Replaceable gripping face for a bench vise. The same piece should fit both jaws.

- Datum: the centre of the gripping face.
- Width of grip 127 mm.
- The jaw's seat lies 9.5 mm behind the face. A ledge supports the piece 10 mm below centre, and the grip should reach 10 mm above. The jaw behind it ends about 8 mm above.
- The seat has two M6 holes at 35 mm to each side, threaded 10.5 mm deep.
- Nothing may stand proud of the gripping face, as the two faces meet when the vise is shut.
- Grip up to 29.4 kN on steel bar, castings and sawn stock.
- It must also hold rod of 2 to 7 mm standing upright between the two faces.
- Filings, hammer knocks, light oil.
- 40,000 a year.

The face must bite into steel and not wear smooth, so it is 42CrMo4 hardened to 50 HRC. It is sawn from bright flat bar, machined while soft, hardened, and ground on its back to sit flat.

Crossed grooves at 45 degrees, 0.4 mm deep and 4 mm apart along the face, hold work against both sliding and lifting. Two upright 90 degree notches near one end take small rod. The 3 mm deep one seats 4.2 to 8.5 mm, the 1.2 mm one 1.7 to 3.4 mm. Sizes between are held on the small notch's edges. Turned over about its long axis, the same piece fits the other jaw with its notches in line.

The M6 cap screws sit in counterbores 11 mm wide and 6.5 mm deep. Their 6 mm heads lie 0.5 mm below the face, with 3 mm of steel under them.

The model, in FreeCAD:

```python
"""Jaw insert. Its gripping face lies at x = 0."""

import FreeCAD as App
import Part
from FreeCAD import Vector

JAW_W = 127
INSERT_T = 9.5
INSERT_H = 20
VEES = [(-48, 3), (-55.5, 1.2)]  # upright notches for small rounds: y, depth
SERRATION_PITCH, SERRATION_DEPTH = 4, 0.4
INSERT_SCREWS, INSERT_HOLE, INSERT_COUNTERBORE, INSERT_SCREW_SEAT = (-35, 35), 6.6, 11, 6.5  # for ISO 4762 M6

SERRATIONS = range(-72, 73, SERRATION_PITCH)  # where the grooves cross the insert's middle line


def notch(depth):
    """Upright square bar, centred on the origin, with a corner at x = depth."""
    corners = [
        Vector(depth, 0, -INSERT_H),
        Vector(0, depth, -INSERT_H),
        Vector(-depth, 0, -INSERT_H),
        Vector(0, -depth, -INSERT_H),
    ]
    profile = Part.Face(Part.makePolygon(corners + corners[:1]))
    return profile.extrude(Vector(0, 0, 2 * INSERT_H))


jaw_insert = Part.makeBox(INSERT_T, JAW_W, INSERT_H, Vector(0, -JAW_W / 2, -INSERT_H / 2))

for angle in (45, -45):
    groove = notch(SERRATION_DEPTH).rotated(Vector(0, 0, 0), Vector(1, 0, 0), angle)
    grooves = [groove.translated(Vector(0, y, 0)) for y in SERRATIONS]
    jaw_insert = jaw_insert.cut(grooves)

for y, depth in VEES:
    vee = notch(depth).translated(Vector(0, y, 0))
    jaw_insert = jaw_insert.cut(vee)

for y in INSERT_SCREWS:
    seat = Vector(0, y, 0)
    jaw_insert = jaw_insert.cut(Part.makeCylinder(INSERT_COUNTERBORE / 2, INSERT_SCREW_SEAT, seat, Vector(1, 0, 0)))
    jaw_insert = jaw_insert.cut(Part.makeCylinder(INSERT_HOLE / 2, INSERT_T, seat, Vector(1, 0, 0)))

result = jaw_insert.removeSplitter()
Part.show(result)
```
